- Joins a gear cover (y = 0) to a wheel plate (y = 42) between two magnetic wheels, and carries the hand lifter that frees them. x runs along travel from the middle, z from the wall.
- Wheels: 51.4 across, at x ±39, z 25.
- M4 screws run through at (x, z) ±15, 43 and ±9.5, 13.5. Dowels, 3 mm: cover (0, 13), (0, 51); plate (0, 13), (0, 35).
- Cam pin: 8 mm, press seat 7.8 long, at (0, 63). The cam sweeps 41 across, from y 8.1.
- Along z: plunger 11.94 across at y 14.5; rod 7 across at y 28.5, with a 10 mm head and spring, the spring standing from z 18 to 46.
- Lever sweeps over the top from stop pin to stop pin, only above z 59, beyond y 16.6; from 34 off the cam pin's axis outward, its bent handle and gusset also sweep back past y 0. Stop pins, 5 mm, at ±27, 56.5; M6 ball plungers at ±27, 65.7.
- Shoe's top: z 6.5.
- Load: 710 N on the pin at y 11.9.
- Outdoors; 24 a year.

Everything here crowds between two wheels, so the block is whatever they leave. It is milled from 6061-T6. Two 53 mm scallops clear the wheels by 0.8 mm and leave a waist 25 mm wide, enough for the 12 mm plunger bore with 6.5 mm of metal on each side.

A tower 16 mm thick rises on the cover side and stops 0.6 mm short of the lever. Its upper corners are cut back to 32.6 mm from the cam pin's axis, so the gusset passes them by 1.4 mm. It carries stop pins and ball plungers right through. A 42 mm pocket gives the cam its room and leaves an 8 mm wall for the pin. The load hangs 7.8 mm from the middle of the pin's seat, which gives an edge pressure of about 80 MPa, well inside the alloy's yield.

The plunger bore is reamed from below and guides over about 35 mm. The rod's hole steps from 7.5 to 11 mm at z 18 to seat the spring.

The upper screw holes pass within 1.25 mm of the scallops, and the lower ones within 1.25 mm of the plunger bore; those are the thinnest walls.

The model, in build123d:

```python
"""Lifter block. The gear cover's face lies at y = 110 here, so every y is 110 more than in the brief."""

from build123d import *

LEAD = 0.4  # lead-in of the plunger bore
CLEAR = {2.5: 2.7, 3: 3.4, 4: 4.5, 5: 5.5, 6: 6.6}
DOWEL = 3
DOWEL_HOLE = 5.8
PRESS = 0.02
WHEEL_D = 50
AXLE_X = 39
AXLE_Z = WHEEL_D / 2
AXLES = [(-AXLE_X, AXLE_Z), (AXLE_X, AXLE_Z)]
COVER_Y = 100
COVER_T = 10
OUTER_Y = 152
SET_SCREWS = [(-15, 43), (15, 43), (-9.5, 13.5), (9.5, 13.5)]
INNER_DOWELS, OUTER_DOWELS = [(0, 13), (0, 51)], [(0, 13), (0, 35)]
CAM_Z = 63
CAM_PIN = 8
CAM_ROOM = 42
TOWER_WALL_Y, TOWER_Y, TOWER_W, TOWER_SIDE, TOWER_TOP, RIB_TOP, BLOCK_LOW = 118, 126, 64, 70, 86, 49, 7
LEVER_D = 8
STOP_X, STOP_D = 27, 5
DETENT_RISE = 2.7
FOOT_Y = 124.5
FOOT_D = 12
FOOT_ROD_Y = 138.5
FOOT_ROD_D = 7
FOOT_HEAD = (10, 3)
FOOT_SEAT_Z = 18
WAYS = {"+X": (1, 0, 0), "-X": (-1, 0, 0), "+Y": (0, 1, 0), "-Y": (0, -1, 0), "+Z": (0, 0, 1), "-Z": (0, 0, -1)}
BELOW = (Align.CENTER, Align.CENTER, Align.MAX)
CENTRE = [(0, 0)]


def at(way, x=0, y=0, z=0, spin=0):
    """A place whose z axis points that way."""
    return Plane((x, y, z), x_dir=(0, 1, 0) if way[1] == "X" else (1, 0, 0), z_dir=WAYS[way]).location * Rot(0, 0, spin)


def spots(way, level, points, spin=0):
    """Places on the face that looks that way; points are (y, z), (x, z) or (x, y)."""
    k = "XYZ".index(way[1])
    return [at(way, *p[:k], level, *p[k:], spin=spin) for p in points]


def outline(*corners):
    """A polygon; a corner (u, v, r) is rounded."""
    area = sum(a[0] * b[1] - b[0] * a[1] for a, b in zip(corners, corners[1:] + corners[:1]))
    with BuildSketch(mode=Mode.PRIVATE) as sketch:
        Polygon(*[c[:2] for c in corners][:: 1 if area > 0 else -1], align=None)
        for u, v, r in (c for c in corners if len(c) > 2 and c[2]):
            fillet(sketch.vertices().sort_by_distance((u, v, 0))[0], r)
    return sketch.sketch


def discs(d, points=CENTRE):
    with BuildSketch(mode=Mode.PRIVATE) as sketch:
        with Locations(*points):
            Circle(d / 2)
    return sketch.sketch


def pad(sketch, axis, a, b, mode=Mode.ADD):
    """Extrudes a sketch from a to b along X, Y or Z."""
    plane = {"X": Plane.YZ.offset(a), "Y": Plane.XZ.offset(-a), "Z": Plane.XY.offset(a)}[axis]
    extrude(plane * sketch, amount=abs(b - a), dir=WAYS[("+" if b > a else "-") + axis], mode=mode)


def pocket(sketch, axis, a, b):
    pad(sketch, axis, a, b, Mode.SUBTRACT)


def holes(way, level, points, d, depth, lead=0):
    """Holes into the face that looks that way, with a 90 degree lead-in."""
    with Locations(*spots(way, level, points)):
        Cylinder(d / 2, depth, align=BELOW, mode=Mode.SUBTRACT)
        if lead:
            Cone(d / 2, d / 2 + lead, lead, align=BELOW, mode=Mode.SUBTRACT)


def threaded(way, level, points, size, depth, pitch=None):
    """Threads through a wall; coarse, unless a pitch is given."""
    holes(way, level, points, size, depth)


def reamed(way, level, points, d, depth, lead=0):
    """H7 holes."""
    holes(way, level, points, d, depth, lead)


def dowel_holes(way, level, points, d):
    reamed(way, level, points, d, DOWEL_HOLE, 0.3)


BLOCK_Y = COVER_Y + COVER_T
STOP_PINS = [(s * STOP_X, CAM_Z - LEVER_D / 2 - STOP_D / 2) for s in (-1, 1)]
DETENTS = [(s * STOP_X, CAM_Z + DETENT_RISE) for s in (-1, 1)]

tower, trough = [(TOWER_W / 2, 30), (TOWER_W / 2, TOWER_SIDE, 3), (19, TOWER_TOP, 3)], CAM_Z - CAM_ROOM / 2
with BuildPart() as part:
    pad(outline((-15, BLOCK_LOW, 2), (15, BLOCK_LOW, 2), (15, 30), (19, 30), (19, RIB_TOP, 1), (-19, RIB_TOP, 1), (-19, 30), (-15, 30)), "Y", BLOCK_Y, OUTER_Y)
    pad(outline(*tower, *[(-x, *rest) for x, *rest in tower[::-1]]), "Y", BLOCK_Y, TOWER_Y)
    pocket(discs(CAM_ROOM, [(0, CAM_Z)]), "Y", TOWER_WALL_Y, OUTER_Y)
    pocket(discs(WHEEL_D + 3, AXLES), "Y", BLOCK_Y, OUTER_Y)
    holes("+Y", OUTER_Y, SET_SCREWS, CLEAR[4], OUTER_Y - BLOCK_Y)
    dowel_holes("+Y", OUTER_Y, OUTER_DOWELS, DOWEL - PRESS)
    dowel_holes("-Y", BLOCK_Y, INNER_DOWELS, DOWEL - PRESS)
    reamed("-Y", BLOCK_Y, [(0, CAM_Z)], CAM_PIN, TOWER_WALL_Y - BLOCK_Y, 0.3)
    reamed("-Y", BLOCK_Y, STOP_PINS, STOP_D - PRESS, TOWER_Y - BLOCK_Y, 0.3)
    threaded("-Y", BLOCK_Y, DETENTS, 6, TOWER_Y - BLOCK_Y)
    reamed("-Z", BLOCK_LOW, [(0, FOOT_Y)], FOOT_D, trough + 1 - BLOCK_LOW, LEAD)
    holes("-Z", BLOCK_LOW, [(0, FOOT_ROD_Y)], FOOT_ROD_D + 0.5, FOOT_SEAT_Z - BLOCK_LOW)
    holes("+Z", trough + 1, [(0, FOOT_ROD_Y)], FOOT_HEAD[0] + 1, trough + 1 - FOOT_SEAT_Z)

result = part.part
```
